Each side of a tracked crawler has a free-running idler that must be moved to tension its belt, and this piece carries the idler's fixed M5 axle; 60 a year, left and right. Take as datum the deck's top under the axle, in the plane on which the axle's collar bears: the axle lies 14 mm up, and the belt's centre 13 mm outboard. The deck has a groove 8.4 mm wide, 8 deep and 32 long, centred 9 mm inboard and running along the travel, with a slot in its floor for an M4 screw from below and a hole for an M3 tensioning screw 4 mm below the top. The belt pulls with up to 30 N along the groove, outdoors in dust and heat, and the travel is 6 mm.

The belt's pull acts 14 mm above the deck and tries to tip and twist the piece. A keel, 8 wide and 26 long, fits the groove and keeps the axle square while it slides: between belt and tensioning screw, the twist is 30 x (13 + 9) = 660 N mm, only 25 N over the keel's length. Tipping is 30 x (14 + 4) = 540 N mm, which the open groove can't hold: the foot's edge bears on the deck, 13 mm from the M4 screw, which takes 540 / 13 = 42 N.

The M3 screw draws on an insert in the keel's end, so it takes the pull in line with the guide. The M4 screw from below holds the bracket down and locks it, in an insert of its own. Above the deck stands a 6 mm back, braced by two 2.5 mm gussets on a 4.5 mm foot. The M5 nut sits in a hexagon sunk 2.5 mm into the back, so the axle is tightened with one tool from outside.

The bracket is alike at both ends, so one piece serves left and right. Sintered PA12 forms the keel and the nut's pocket without supports.

The model, in CadQuery:

```python
"""Idler bracket. Origin on the deck, in the middle of the face that carries the axle. It is alike at both ends, and serves either side."""

import math

import cadquery as cq

M4_CLEAR = 4.5
M5_CLEAR = 5.3
INSERT_D = 4
M4_INSERT_D, M4_INSERT_L = 5, 6
LEAD = 0.4
PRINT_PLAY = 0.2
DECK_Z = 26
MOTOR_RISE = 14  # the axle's height over the deck
AXLE_X = 99
BRACKET_L, BRACKET_W, BRACKET_H, BRACKET_TOP = 22, 26, 25, 3
BRACKET_BACK, BRACKET_FOOT, BRACKET_GUSSET, BRACKET_CORNER = 6, 4.5, 2.5, 3.25
NUT_AF = 8
NUT_SUNK = 2.5
KEEL_X = 90
KEEL_W = 8
KEEL_H = 8
JACK_Z = DECK_Z - KEEL_H / 2

keel = KEEL_X - AXLE_X
bracket = (
    cq.Workplane("XZ")
    .polyline([(0, 0), (0, BRACKET_H), (-BRACKET_TOP, BRACKET_H), (-BRACKET_L, BRACKET_FOOT), (-BRACKET_L, 0)])
    .close()
    .extrude(BRACKET_W / 2, both=True)
)
pocket = (
    cq.Workplane("XY", origin=(-BRACKET_BACK - BRACKET_L, 0, BRACKET_FOOT))
    .rect(2 * BRACKET_L, BRACKET_W - 2 * BRACKET_GUSSET)
    .extrude(BRACKET_H)
    .edges("|Z")
    .fillet(BRACKET_CORNER)
)
section = (  # keel, bored for the jack screw's insert
    cq.Workplane("XY", origin=(keel, 0, 0))
    .rect(KEEL_W, BRACKET_W)
    .extrude(-(KEEL_H - PRINT_PLAY))
    .edges("|Y and <Z")
    .chamfer(LEAD)
)
jack = (
    cq.Workplane("XZ", origin=(keel, 0, JACK_Z - DECK_Z))
    .circle(INSERT_D / 2)
    .extrude(BRACKET_W / 2, both=True)
)
bracket = bracket.cut(pocket).union(section.cut(jack))

lock = cq.Workplane("XY", origin=(keel, 0, BRACKET_FOOT))  # lock screw
bracket = bracket.cut(lock.circle(M4_CLEAR / 2).extrude(-(BRACKET_FOOT + KEEL_H)))
bracket = bracket.cut(lock.circle(M4_INSERT_D / 2).extrude(-M4_INSERT_L))

axle = cq.Workplane("YZ", origin=(-BRACKET_BACK, 0, MOTOR_RISE))
nut_r = (NUT_AF / 2 + PRINT_PLAY) / math.cos(math.pi / 6)  # to a corner
nut = [(nut_r * math.cos(i * math.pi / 3), nut_r * math.sin(i * math.pi / 3)) for i in range(6)]
bracket = bracket.cut(axle.polyline(nut).close().extrude(NUT_SUNK))
bracket = bracket.cut(axle.circle(M5_CLEAR / 2).extrude(2 * BRACKET_BACK))

result = bracket
```
